- Blows fume off a metal face about 390 mm away, toward a suction duct.
- It screws onto a lance: M12 x 1 external thread, 9 mm long including a 2 mm undercut at its root, in front of a 16 mm shoulder. That shoulder is the datum.
- Air supply: dry, 0.1 bar; compressed air is scarce.
- Neighbours: a second nozzle 50 mm away, centre to centre. A 60 mm round lens hood has its axis 50.6 mm away and ends 15 mm in front of the datum.
- A fixed beam allows 30 mm of length in front of the datum.
- Scattered infrared laser light reaches it, so it should not glint.
- Changed by hand, without tools. Sixty a year.

A small round piece with one thread is a lathe job: 6061, turned from both ends, then powder-coated black so that it doesn't throw light back. Thread and bore are plugged for the coating: 0.08 mm of powder would take 4 x 0.08 = 0.32 mm off the thread's pitch diameter, and the nozzle would no longer go onto the lance.

The outlet is a plain 3 mm bore. At 0.1 bar the jet leaves at up to √(2 x 10,000 / 1.2) = 129 m/s, and the small hole keeps consumption down.

The rear 14 mm is a 34 mm collar, large enough to turn with gloved fingers. It leaves 50.6 − 30 − 17 = 3.6 mm to the hood and 16 mm to the next nozzle. From there the body tapers to 20 mm at the tip. The total length is 28 mm, inside the 30 mm allowed.

The thread is 11 mm deep for the lance's 9 mm, so the rear face seats on the shoulder before the thread runs out.

CAD program (CadQuery, mm):

```python
"""Air nozzle."""

import math
import cadquery as cq

LANCE_THREAD = 12
LANCE_END = 9
NOZZLE_D, NOZZLE_TIP, NOZZLE_L, NOZZLE_BORE = 34, 20, 28, 3
PITCH = 1
POINT = 0.5 / math.tan(math.radians(59))  # a twist drill's point, per mm of diameter


def turned(points):
    """Revolves (radius, z) points about z."""
    return cq.Workplane("XZ").polyline(points).close().revolve(360, (0, 0, 0), (0, 1, 0))


NOZZLE_COLLAR = 14
NOZZLE_THREAD = LANCE_END + 2

# A tapped hole, drilled three pitches deeper than its thread
drill_d = LANCE_THREAD - PITCH
drill_depth = NOZZLE_THREAD + 3 * PITCH
tapped = turned([
    (0, 0),
    (LANCE_THREAD / 2, 0),
    (LANCE_THREAD / 2, NOZZLE_THREAD),
    (drill_d / 2, NOZZLE_THREAD),
    (drill_d / 2, drill_depth),
    (0, drill_depth + drill_d * POINT),
])

result = (
    turned([(0, 0), (NOZZLE_D / 2, 0), (NOZZLE_D / 2, NOZZLE_COLLAR), (NOZZLE_TIP / 2, NOZZLE_L), (0, NOZZLE_L)])
    .cut(tapped)
    .faces(">Z")
    .workplane(origin=(0, 0, NOZZLE_L))
    .hole(NOZZLE_BORE)
)
```
